Two industrial cameras look forward from the left end of a robot's crossbar, and their spacing to a second pair must not drift. In mm: x from the robot's centre, y rearward from the bar's axis, z from its top.

- Crossbar: 20 x 20 slotted profile, ending open at x 282.5. M5 screws go into its top slot. A post bracket occupies it up to x 143.
- Cameras: 29 x 29 x 30, axes at x 211 and 259, z 36, bodies starting at y 22. Two M3 threads in the top of each, 8 either side of its axis, at y 32.
- Their lens noses are 28 across. The lenses are up to 35 across at x 211, 27 at x 259, and reach forward to y -36.
- Leads leave to the rear.
- 0.21 kg in all, tripled by bumps; rain and sun; two a year.

Two pockets, a base and a cover for the bar's end would be several pieces in sheet or much milling. In PA12, printed from powder and dyed black, they are one piece without tooling.

Each pocket has a 4 mm front wall with a 28.4 mm hole for the nose, and is open at the back for the leads. The camera is pulled up against the pocket's roof by its two M3 screws, so the roof sets its height.

The base is 17 mm high. The larger lens comes down to 18.5 mm, only 1.5 mm higher than that. The M5 screws are therefore beside the lenses, at x 175 and 239, with their heads sunk 2 mm. They are 64 mm apart and keep the mount from turning on the bar.

A 3 mm cheek hangs over the bar's open end. It covers the end and stops the mount from sliding inward, after 0.3 mm of play. Nothing stops it from sliding outward, and the nuts can slide in the slot, so the spacing to the second pair rests on the grip of the two M5 screws. PA12 creeps under their heads, faster in the sun, and the grip fades: as drawn, the spacing can drift. The cheek must get a 5.5 mm hole at y 0, z -10, for an M5 x 12 screw into the bar's 4.2 mm core hole, which is tapped M5 for it. The mount is pushed inward until the cheek touches the bar, and then all three screws are tightened. The cheek then stops it inward and the new screw's head outward.

CAD program (CadQuery, mm):

```python
"""Left camera mount."""

import cadquery as cq

PROFILE = 20
HALF = PROFILE / 2
CROSSBAR = 565
PLATE = 3
CAMERA = 29
CAMERA_L = 30
CAMERA_X = (211, 259)
CAMERA_Z = 36
CAMERA_SCREW = (8, 10)
CAMERA_NOSE_D = 28
MOUNT_BEVEL = 6
MOUNT_FROM = 159
MOUNT_H = 17
MOUNT_WALL_X = (170, 277)
MOUNT_WALL_Y = (18, 41)
MOUNT_WALL_H = 55
MOUNT_FACE = 4
MOUNT_SCREW_X = (175, 239)
CLEAR = {3: 3.4, 4: 4.5, 5: 5.5, 6: 6.6, 8: 9}

CAMERA_FACE_Y = MOUNT_WALL_Y[0] + MOUNT_FACE
MOUNT_CAMERA_SCREWS = [(x + dx, CAMERA_FACE_Y + CAMERA_SCREW[1]) for x in CAMERA_X for dx in (-CAMERA_SCREW[0], CAMERA_SCREW[0])]
MOUNT_SCREWS = [(x, 0) for x in MOUNT_SCREW_X]


def make_left_camera_mount():
    end, pocket = CROSSBAR / 2 + 0.3, CAMERA / 2 + 0.3
    base = (
        cq.Workplane("XZ", origin=(0, -HALF, 0))
        .polyline([(MOUNT_FROM, 0), (end, 0), (end, -PROFILE), (end + PLATE, -PROFILE), (end + PLATE, MOUNT_H - MOUNT_BEVEL),
                   (end + PLATE - MOUNT_BEVEL, MOUNT_H), (MOUNT_FROM + MOUNT_BEVEL, MOUNT_H), (MOUNT_FROM, MOUNT_H - MOUNT_BEVEL)])
        .close()
        .extrude(-HALF - MOUNT_WALL_Y[1])
    )
    wall = (
        cq.Workplane("XZ", origin=(0, MOUNT_WALL_Y[0], 0))
        .moveTo(sum(MOUNT_WALL_X) / 2, (MOUNT_H + MOUNT_WALL_H) / 2)
        .rect(MOUNT_WALL_X[1] - MOUNT_WALL_X[0], MOUNT_WALL_H - MOUNT_H)
        .extrude(MOUNT_WALL_Y[0] - MOUNT_WALL_Y[1])
        .edges("|Y and >Z")
        .fillet(4)
    )
    bottom, top = CAMERA_Z - pocket, CAMERA_Z + CAMERA / 2
    pockets = (
        cq.Workplane("XZ", origin=(0, CAMERA_FACE_Y, 0))
        .pushPoints([(x, (bottom + top) / 2) for x in CAMERA_X])
        .rect(2 * pocket, top - bottom)
        .extrude(-CAMERA_L)
        .edges("|Y")
        .fillet(1)
    )
    noses = (
        cq.Workplane("XZ", origin=(0, MOUNT_WALL_Y[0], 0))
        .pushPoints([(x, CAMERA_Z) for x in CAMERA_X])
        .circle((CAMERA_NOSE_D + 0.4) / 2)
        .extrude(-MOUNT_FACE)
    )
    return (
        base.union(wall)
        .cut(pockets)
        .cut(noses)
        .copyWorkplane(cq.Workplane("XY", origin=(0, 0, MOUNT_WALL_H)))
        .pushPoints(MOUNT_CAMERA_SCREWS)
        .hole(CLEAR[3], 6)
        .copyWorkplane(cq.Workplane("XY", origin=(0, 0, MOUNT_H)))
        .pushPoints(MOUNT_SCREWS)
        .cboreHole(CLEAR[5], 10, 2)
    )


result = make_left_camera_mount()
```
